The pumping lever of a jack comes apart into two steel tubes, 17 and 21 mm in diameter and each 222 mm long. For storage they should lie side by side as one bundle, held at both ends by this part. The bundle must stand in a locker 260 mm high. On the thicker tube a small pip stands out 32 mm from one end, and the part must stay clear of it. People pull it off and push it back by hand, often with cold or greasy fingers, and it must not rattle loose on the road. Each jack takes two, which makes 100,000 a year.

It has to stretch, grip and survive being pulled about, so I mould it in soft TPE as two joined hoops.

The hoops are 0.6 mm smaller than their tubes at the closed end and, with the draft, 0.36 mm smaller at the mouth, and that stretch is the whole fastening. The tubes' axes are 20 mm apart, which leaves 1 mm between the tubes when they are in place. The web between the holes is then 1.6 mm at the closed end and 1.36 mm at the mouth, about the same as the outer walls, so the part cools evenly.

Each hoop is 14 mm high, well short of the pip at 32 mm. At the closed end a 1.5 mm lip turns in over the tube's rim and sets how far the clip goes on. With a clip on each end the bundle is 225 mm long. The lip leaves the middle open, so no air is trapped when the clip is pushed on. Slight draft inside and out lets it leave the mould.

The part in CadQuery (millimetres):

```python
"""Lever clip."""

import math

import cadquery as cq

THICK_D = 21
THIN_D = 17
TUBE_PITCH, HOOP_H, HOOP_WALL, HOOP_LIP, HOOP_GRIP = 20, 14, 1.2, 1.5, 0.6  # the soft hoops are moulded under size
HOOPS = ((-TUBE_PITCH / 2, THIN_D), (TUBE_PITCH / 2, THICK_D))


def cone(x, z, bottom_r, top_r, height):
    return cq.Workplane(obj=cq.Solid.makeCone(bottom_r, top_r, height, pnt=cq.Vector(x, 0, z)))


clip = cq.Workplane("XY")
for x, d in HOOPS:
    top_r = d / 2 + HOOP_WALL + 0.2
    clip = clip.union(cone(x, 0, top_r - HOOP_H * math.tan(math.radians(0.6)), top_r, HOOP_H))

for x, d in HOOPS:
    grip_r = (d - HOOP_GRIP) / 2
    lip_r = d / 2 - HOOP_LIP
    clip = clip.cut(cone(x, HOOP_LIP, grip_r, grip_r + 0.12, HOOP_H - HOOP_LIP))
    clip = clip.cut(cone(x, 0, lip_r, lip_r + 0.2, HOOP_LIP))

result = clip
```
